Thin ABS skins close the front and back of a robot's upper body, and each must be held at four points to upright steel tubes with no screw showing outside. Seen from above, with the datum on the body's axis, a 15 mm square tube is centred 190 mm forward and 56.5 mm to the side, with an M4 cross thread through its outer side; the skin's inner face is a plain cylinder of 228 mm radius that ends 104 mm to the side; and an inner lining reaches 179 mm forward. The screw and its key come in from the side before the lining closes the gap. A hand that strikes a stop button on the skin puts about 25 N on each point, and 2,400 are needed a year.

The block has to turn a hidden bond on the skin into a screw reached from the side. It is an L-shaped profile, milled from 12 mm ABS sheet, with one drilled hole. ABS on ABS bonds well, and a flat profile needs no mould. It must not be laser-cut: ABS this thick melts and chars, and its fumes contain hydrogen cyanide. A 4 mm cutter leaves a 2 mm radius in the inner corner, drawn sharp here; it starts 5 mm from the hole's centre, clear of the screw's head.

The wide end is 30 mm across and cut to a 227.9 mm radius, 0.1 mm inside the skin for the adhesive. That gives about 32 × 12 = 380 mm² of bond for 25 N.

The other leg is 8 mm thick and lies flat on the tube's outer side, with a 4.5 mm hole on the tube's centre line. It starts 183 mm from the axis, 4 mm clear of the lining. The wide end begins 7 mm beyond the hole's centre, so a 7 mm M4 head and its key pass beside it. The block is symmetrical top to bottom, so turned over it serves the opposite tube.

The part in build123d (millimetres):

```python
"""Skin block."""

from functools import cache
from build123d import *

WALL = 3
BOND = 0.1  # bond line under glued pieces
LUG_W = 12
LOOP_R = 231
TUBE = 15
TUBE_X = 190
TUBE_Y = 56.5
SKIN_BLOCK_W, SKIN_BLOCK_LEG = 30, 8
CLEAR = {3: 3.4, 4: 4.5, 5: 5.5, 6: 6.6}


@cache
def make_skin_block():
    """Bonded inside a skin, and screwed to the side of an upright"""
    y0 = TUBE_Y + TUBE / 2
    with BuildPart() as block:
        with BuildSketch():
            with Locations((TUBE_X - 7, y0)):
                Rectangle(50, SKIN_BLOCK_LEG, align=Align.MIN)
            with Locations((TUBE_X + 7, y0)):
                Rectangle(36, SKIN_BLOCK_W, align=Align.MIN)
            Circle(LOOP_R - WALL - BOND, mode=Mode.INTERSECT)
        extrude(amount=LUG_W / 2, both=True)
        with Locations((TUBE_X, y0, 0)):
            Cylinder(CLEAR[4] / 2, 30, rotation=(90, 0, 0), mode=Mode.SUBTRACT)
    return block.part


result = make_skin_block()
```
